A robot's hollow arm has a 92 mm opening at each of its two joints. Both must be closed: one to keep reducer grease out of the arm, the other to keep dirt and fingers out from below. One design should serve both places, so we need 800 a year.

Each opening has a round seat 113 mm across, with four M3 threads on a 103 mm circle, 90° apart. At the first joint the seat is only 1.5 mm deep, and a reducer is bolted flat over it. A recess in the reducer, 114 mm across and 2.4 mm deep, leaves room for screw heads. At the second joint the seat is 4 mm deep and open below.

There is no load beyond the weight of some grease.

With almost no load, this can be a flat disc. At 800 a year, laser cutting from 5052 sheet needs no tool, and tumbling takes off the burr.

The shallow seat suggests the thickness: a 1.5 mm sheet lies flush there. The reducer's recess is wider than the disc, so the reducer closes on the arm itself even if the sheet stands a little proud. In the deeper seat the same sheet simply sits further in.

The disc is 112 mm across, which leaves 0.5 mm all round in the seat and laps the opening by 10 mm. Four 3.4 mm holes take M3 button screws. Their heads are 1.65 mm high and fit the reducer's 2.4 mm recess; cap heads, at 3 mm, would not. Each hole keeps 2.8 mm of metal to the rim.

The model, in FreeCAD:

```python
"""Joint cap."""

import math
import FreeCAD as App
import Part
from FreeCAD import Vector

CLEAR = {3: 3.4, 4: 4.5, 5: 5.5, 6: 6.6, 8: 9}
CAP_D = 112
CAP_T = 1.5
CAP_PCD = 103


def polar(radius, degrees):
    return radius * math.cos(math.radians(degrees)), radius * math.sin(math.radians(degrees))


def circle_of(pcd, count, start=0):
    return [polar(pcd / 2, start + 360 * k / count) for k in range(count)]


CAP_SCREWS = circle_of(CAP_PCD, 4, 45)

cap = Part.makeCylinder(CAP_D / 2, CAP_T)
cap = cap.cut([Part.makeCylinder(CLEAR[3] / 2, CAP_T, Vector(x, y, 0)) for x, y in CAP_SCREWS])

result = cap
Part.show(result)
```
